Each jaw of an electric gripper rides on this part, which travels 25 mm towards the middle in a greased L-shaped track, 88 mm long and 15 mm deep; 1,000 a year. With the jaw open, from pinion axis and track floor, the track's stem lies at y -8 to -14.5 and its foot reaches -19, 6.5 mm high, under a lip chamfered 0.4 mm to clear the slider's ground corner; a pinion 20.8 mm across, at heights 1 to 8 mm, comes in from below; a rack 48.9 x 5.9 x 4 mm with round ends is centred at x 12.57, height 4.5, its back at y -12.8, with M2 screws 43 mm apart; and a 3 mm stop stands 2 mm up at (17, -16). The jaw plate sits at height 15.5 from x 26.5 to 44, with M2.5 screws at x 32.5 and 40.5 and 2.5 mm dowels at 28.8 and 36.5, all at y -11.25, and brings 60 N along X at y 0, up to 62 mm high.

The grip acts up to 62 mm above the floor, so the slider tries to tip in its track. Length is the cure: at 64.5 mm, about 59 mm stays guided when the jaw is open.

I mill it from stainless 420 bar. The foot is hardened by induction for wear, while the jaw plate's seat stays soft so its reamed holes keep their size. The five running faces are ground to 0.04 mm of play in all, so any slider fits any track.

A rebate 9 mm high, back to y -10.8, lets the pinion in from below with 0.4 mm over its teeth. The rack lies in a pocket like a key, so its round ends carry the thrust and the M2 screws only hold it in. A groove under the foot meets the stop when the jaw is open and runs 0.5 mm past the shut position. Inboard of the jaw plate the top drops 0.7 mm, to lie just below the track's rim.

CAD program (FreeCAD, mm):

```python
"""Slider. Its origin lies on the track's floor, at the pinion's axis when the jaw is open."""

import math
import FreeCAD as App
import Part
from FreeCAD import Vector

PITCH = {2: 0.4, 2.5: 0.45, 3: 0.5, 4: 0.7}
RUN_OUT = 3  # pitches drilled beyond a blind thread
LEAD_IN = 0.3
CLOSE_PLAY = 0.015  # the loose end of the dowels that set the pads parallel
STROKE = 50
TRAVEL = STROKE / 2
HEAD_W = 60
TRACK_IN, TRACK_OUT, FOOT_OUT = 8, 14.5, 19  # from the middle plane
FOOT_H = 6.5
DOWEL_ROOM = 1  # depth beyond a dowel's end
STOP_X = 17
STOP_Y = -16
STOP_THREAD = 3
SLIDE_PLAY = 0.02
SLIDER_X, SLIDER_L, SLIDER_H, SLIDER_R, SLIDER_STEP, NOSE_R = -15, 64.5, 15.5, 2, 0.7, 1.5
REBATE_L, REBATE_H, REBATE_R, REBATE_Y = 52, 9, 3.5, 10.8
GROOVE_L, GROOVE_W, GROOVE_DEPTH = TRAVEL + STOP_THREAD + 0.5, 3.4, 2.5
RACK_MODULE = 0.8
PINION_TEETH = 24
RACK_L, RACK_W, RACK_T, RACK_UP = 49, 6, 4, 4.5
RACK_SCREW_X = (RACK_L - RACK_W) / 2
PINION_R = RACK_MODULE * PINION_TEETH / 2
RACK_PITCH = math.pi * RACK_MODULE
RACK_X = round(TRAVEL / 2 / RACK_PITCH) * RACK_PITCH  # a gap faces the pinion when the jaw is open
RACK_BACK = PINION_R - RACK_MODULE + RACK_T
PAD_T = 1.5
JAW_X = TRAVEL + PAD_T
JAW_SCREW_Y, JAW_SCREW_X, JAW_SCREW_PITCH = -(TRACK_IN + TRACK_OUT) / 2, 10, 8
JAW_SCREWS = [(JAW_SCREW_X + side * JAW_SCREW_PITCH / 2, JAW_SCREW_Y) for side in (-1, 1)]
JAW_TAP, JAW_DOWEL_D, JAW_DOWEL_L = 5.5, 2.5, 6
JAW_DOWELS = [(2.3, JAW_SCREW_Y), (JAW_SCREW_X, JAW_SCREW_Y)]
DOWN = Vector(0, 0, -1)


def drilled(d, depth, at, direction=DOWN):
    """A hole down from a point."""
    return Part.makeCylinder(d / 2, depth, at, direction)


def sunk(d, mouth, at):
    """A 90 degree countersink on a hole of diameter d."""
    return Part.makeCone(mouth / 2, d / 2, (mouth - d) / 2, at, DOWN)


def bored(d, depth, at, lead_in=LEAD_IN):
    """A seat with a lead-in."""
    return drilled(d, depth, at).fuse(sunk(d, d + 2 * lead_in, at))


def tapped(d, depth, at):
    """A blind thread, with the tap drill's run-out under it."""
    return drilled(d, depth, at).fuse(drilled(d - PITCH[d], depth + RUN_OUT * PITCH[d], at))


def slot(length, width, depth):
    """A slot along x, centred on the origin and extruded up."""
    r, x = width / 2, (length - width) / 2
    a, b, c, d = Vector(-x, -r, 0), Vector(x, -r, 0), Vector(x, r, 0), Vector(-x, r, 0)
    outline = Part.Wire([
        Part.LineSegment(a, b).toShape(),
        Part.Arc(b, Vector(x + r, 0, 0), c).toShape(),
        Part.LineSegment(c, d).toShape(),
        Part.Arc(d, Vector(-x - r, 0, 0), a).toShape(),
    ])
    return Part.Face(outline).extrude(Vector(0, 0, depth))


def track_points(play=0.0):
    """The L section of the front track as (y, z) above its floor; with play, the slider's."""
    inner, outer, foot, instep = -TRACK_IN - play, -TRACK_OUT + play, -FOOT_OUT + play, FOOT_H - play
    return [(inner, play), (inner, SLIDER_H), (outer, SLIDER_H), (outer, instep), (foot, instep), (foot, play)]


points = [Vector(SLIDER_X, y, z) for y, z in track_points(SLIDE_PLAY)]
slider = Part.Face(Part.makePolygon(points + points[:1])).extrude(Vector(SLIDER_L, 0, 0))

# The nose is rounded on top and on its inner side
nose_edges = [
    e for e in slider.Edges
    if abs(e.CenterOfMass.x - SLIDER_X - SLIDER_L) < 1e-4 and abs(e.CenterOfMass.z - SLIDER_H) < 1e-4
]
slider = slider.makeFillet(SLIDER_R, nose_edges)
nose = Vector(SLIDER_X + SLIDER_L - NOSE_R, -TRACK_IN - SLIDE_PLAY - NOSE_R, 0)
corner = Part.makeBox(2 * NOSE_R, 2 * NOSE_R, SLIDER_H, nose)
slider = slider.cut(corner.cut(Part.makeCylinder(NOSE_R, SLIDER_H, nose)))

# Only the jaw plate's seat and the nose beyond it stand above the track's rim
slider = slider.cut(Part.makeBox(
    SLIDER_L, HEAD_W, SLIDER_STEP, Vector(JAW_X - SLIDER_L, -HEAD_W / 2, SLIDER_H - SLIDER_STEP)
))

# A rebate lets the pinion in from below
rebate = Part.makeBox(REBATE_L, REBATE_Y, 2 * REBATE_H, Vector(RACK_X - REBATE_L / 2, -REBATE_Y, -REBATE_H))
rebate = rebate.makeFillet(REBATE_R, [e for e in rebate.Edges if abs(e.CenterOfMass.y + REBATE_Y / 2) < 1e-4])
slider = slider.cut(rebate)

# The rack is let into the rebate like a key
rack_seat = App.Placement(Vector(RACK_X, -RACK_BACK, RACK_UP), App.Rotation(Vector(1, 0, 0), -90))
slider = slider.cut(slot(RACK_L, RACK_W, RACK_BACK).transformed(rack_seat.toMatrix())).removeSplitter()
seat_edges = [
    e for e in slider.Edges
    if abs(e.CenterOfMass.y + REBATE_Y) < 1e-4
    and all(abs(v.Y + REBATE_Y) < 1e-4 and abs(v.Z - RACK_UP) < RACK_W / 2 + 0.01 for v in e.Vertexes)
]
slider = slider.makeChamfer(LEAD_IN, seat_edges)
for side in (-1, 1):
    at = Vector(RACK_X + side * RACK_SCREW_X, -RACK_BACK, RACK_UP)
    slider = slider.cut(drilled(2, FOOT_OUT - RACK_BACK, at, Vector(0, -1, 0)))

# The groove's inner end meets the stop screw when the jaw is open; it is wider and deeper than the screw can reach
groove = slot(GROOVE_L, GROOVE_W, GROOVE_DEPTH)
slider = slider.cut(groove.translated(Vector(STOP_X - STOP_THREAD / 2 + GROOVE_L / 2, STOP_Y, 0)))

for x, y in JAW_SCREWS:
    slider = slider.cut(tapped(2.5, JAW_TAP, Vector(JAW_X + x, y, SLIDER_H)))
for x, y in JAW_DOWELS:
    at = Vector(JAW_X + x, y, SLIDER_H)
    slider = slider.cut(bored(JAW_DOWEL_D + CLOSE_PLAY, JAW_DOWEL_L / 2 + DOWEL_ROOM, at))

result = slider.removeSplitter()
Part.show(result)
```
